Guests lean on the fixed plastic arms of a lobby robot. Two members run across its body and carry that load into the frame. Design one; x is measured from the robot's middle.

- Two upright steel frame plates, 2 mm thick, have round 30.3 mm holes. Their outer faces are at x = ±52.
- Each arm has a socket from x = ±190 to at least ±222. Its bore narrows from 31 mm at the mouth to 30.3 mm at x = ±218.
- Worst load: 380 N downward at x = ±222, on either side.
- It goes in from one side, through both plates, before the arms are fitted, and must then stay in the middle within 1 mm.
- Keep it light.
- 400 a year.

Round holes and sockets call for 30 mm tube, and a plain sawn length needs no further shaping. In 6061-T6 with a 2 mm wall, 380 N acting 170 mm outside the frame gives 65 N m over 1,155 mm³, or 56 MPa. The tube bends about 0.8 mm there, so the arm feels solid, and a solid bar would only add weight.

The length is 436 mm. Each end reaches x = 218, where the socket fits closest, and stays over 3 mm short of its bottom.

Two 5 mm cross holes at x = ±55 take spring pins just outside the plates. They are fitted after the tube is pushed through, and leave it 0.5 mm of float each way. The holes run front to back, at mid height, where a downward load hardly stresses the wall.

CAD program (CadQuery, mm):

```python
"""Arm tube. A pin outside each side frame keeps it in the middle."""

import cadquery as cq

TUBE_D = 30
TUBE_WALL = 2
TUBE_L = 436
TUBE_PIN = (5, 40)
TUBE_PIN_X = 55
SIDES = (1, -1)

pins = (
    cq.Workplane("XZ")
    .pushPoints([(s * TUBE_PIN_X, 0) for s in SIDES])
    .circle(TUBE_PIN[0] / 2)
    .extrude(TUBE_PIN[1] / 2, both=True)
)

tube = (
    cq.Workplane("YZ")
    .circle(TUBE_D / 2)
    .circle(TUBE_D / 2 - TUBE_WALL)
    .extrude(TUBE_L / 2, both=True)
    .cut(pins)
)

result = tube
```
